- One of four legs of a camera drone, eight a year, standing 35° from plumb.
- Datum: its upper bolt; distances run down the leg.
- Held between two vertical plates 10 mm apart, by horizontal M3 bolts at 0 and 34 mm. The plates end at 42 mm.
- A brace lies on its outer face, with an M3 bolt at 203 mm. A 10 mm square skid tube lies under its inner face, with an M3 bolt at 406 mm. Both bolts are square to those at the top.
- The frame rail's underside is 17.7 mm above the upper bolt and must not be touched.
- Landing pushes the foot up with 32 N.
- Grass and gravel; a bent leg is replaced on location.

A leg that will be bent some day should be cheap to replace, so it is a straight piece of 10 × 10 × 1 mm aluminium tube, sawn and drilled in a jig. It fills the 10 mm between the plates without packing.

The worst bending is at the 34 mm bolt: the plates lie beside the tube, and hold it against a push from below only through their bolts. From there to the foot bolt is 372 mm along the leg, or 213 mm sideways, and 32 N makes 6.8 N m. The section modulus, 97 mm³ at the bolt's hole, gives 70 MPa, against a yield of about 170 MPa. At the brace's hole the section drops to 72 mm³, but the moment is down to 3.7 N m, so that spot sees less.

The tube is 426 mm long. It runs 12 mm past the upper bolt, which leaves about 5 mm below the rail, and 8 mm past the foot bolt. The two pairs of 3.2 mm holes are square to each other: the upper ones go through the side walls, close to the neutral axis, and cost little strength.

CAD program (CadQuery, mm):

```python
"""Leg."""

import cadquery as cq

TUBE, TUBE_WALL = 10, 1
M3_HOLE = 3.2
LEG_L = 426
LEG_HEAD = 12
LEG_BOLTS = (0, 34)
BRACE_AT = 203
FOOT_AT = 406
start = -LEG_HEAD
end = LEG_L - LEG_HEAD
upright = (BRACE_AT, FOOT_AT)
across = LEG_BOLTS

result = (
    cq.Workplane("YZ")
    .workplane(offset=start)
    .rect(TUBE, TUBE)
    .rect(TUBE - 2 * TUBE_WALL, TUBE - 2 * TUBE_WALL)
    .extrude(end - start)
)

upright_holes = (
    cq.Workplane("XY")
    .pushPoints([(x, 0) for x in upright])
    .circle(M3_HOLE / 2)
    .extrude(TUBE, both=True)
)
across_holes = (
    cq.Workplane("XZ")
    .pushPoints([(x, 0) for x in across])
    .circle(M3_HOLE / 2)
    .extrude(TUBE, both=True)
)

result = result.cut(upright_holes).cut(across_holes)
```
